- When a steel-cutting saw is set shallow, its hood lifts off the base plate and bares the rising teeth on the side away from the motor. This part screens them.
- Datum: the base's top, under the arbor at full depth; X forward, distances sideways from the blade's middle plane.
- Teeth: 2 mm wide. At the shallowest setting they rise from X 61 at the base's top to X 92 at 30 mm up; at full depth they stay behind X 93.
- Hood's lower edge at the shallowest setting: 35 mm up at X 52, falling to about 20 mm at X 96.
- At full depth the hood's cover comes down outside this part's wall and over its foot: inner face 11 mm from the blade's plane, front wall at X 100, free height over 70 mm, lower edge 5 mm above the base's top.
- The guard's lip stays behind X 45.
- The steel base has a blade slot whose edge is 12 mm from the blade's plane.
- Hot chips strike it. 20,000 a year.

The free space is a slot between teeth and cover, so the screen is a thin upright wall on a foot: an L of 2 mm DC01 steel, stamped, tumbled, welded to the base and powder coated.

The wall stands 7 to 9 mm from the blade's plane. That leaves 6 mm to the teeth and 2 mm to the cover when the hood comes down over it. The foot turns away from the blade, and 12 mm of it lies on the base beyond the slot's edge for welding. The lowered cover's edge clears it by almost 3 mm.

It runs from X 52 to 96, which spans the rising teeth at every depth and stays ahead of the guard's lip. At 30 mm high it overlaps the lifted hood at the front, where the teeth are highest, and stays far below the 70 mm that is free inside the cover. The top corners have a 4 mm radius, so they don't catch a hand or a chip.

The model, in CadQuery:

```python
"""Chip baffle. It covers the rising teeth on the blade side, where a shallow setting lifts the hood off the base.

Y = 0 is the middle of the wall; the blade's middle plane is at Y = 8.
"""

import cadquery as cq

SHEET = 2
BEND = 1.5
BAFFLE_X = (52, 96)
BAFFLE_H = 30
BAFFLE_FOOT = 16
BAFFLE_R = 4

(x0, x1), mid = BAFFLE_X, SHEET / 2
outer = BEND + SHEET

baffle = (
    cq.Workplane("YZ", origin=(x0, 0, 0))
    .moveTo(-BAFFLE_FOOT, 0)
    .lineTo(mid - outer, 0)
    .tangentArcPoint((mid, outer), relative=False)
    .lineTo(mid, BAFFLE_H)
    .lineTo(-mid, BAFFLE_H)
    .lineTo(-mid, SHEET + BEND)
    .tangentArcPoint((-mid - BEND, SHEET), relative=False)
    .lineTo(-BAFFLE_FOOT, SHEET)
    .close()
    .extrude(x1 - x0)
    .edges("|Y and >Z")
    .fillet(BAFFLE_R)
)

result = baffle
```
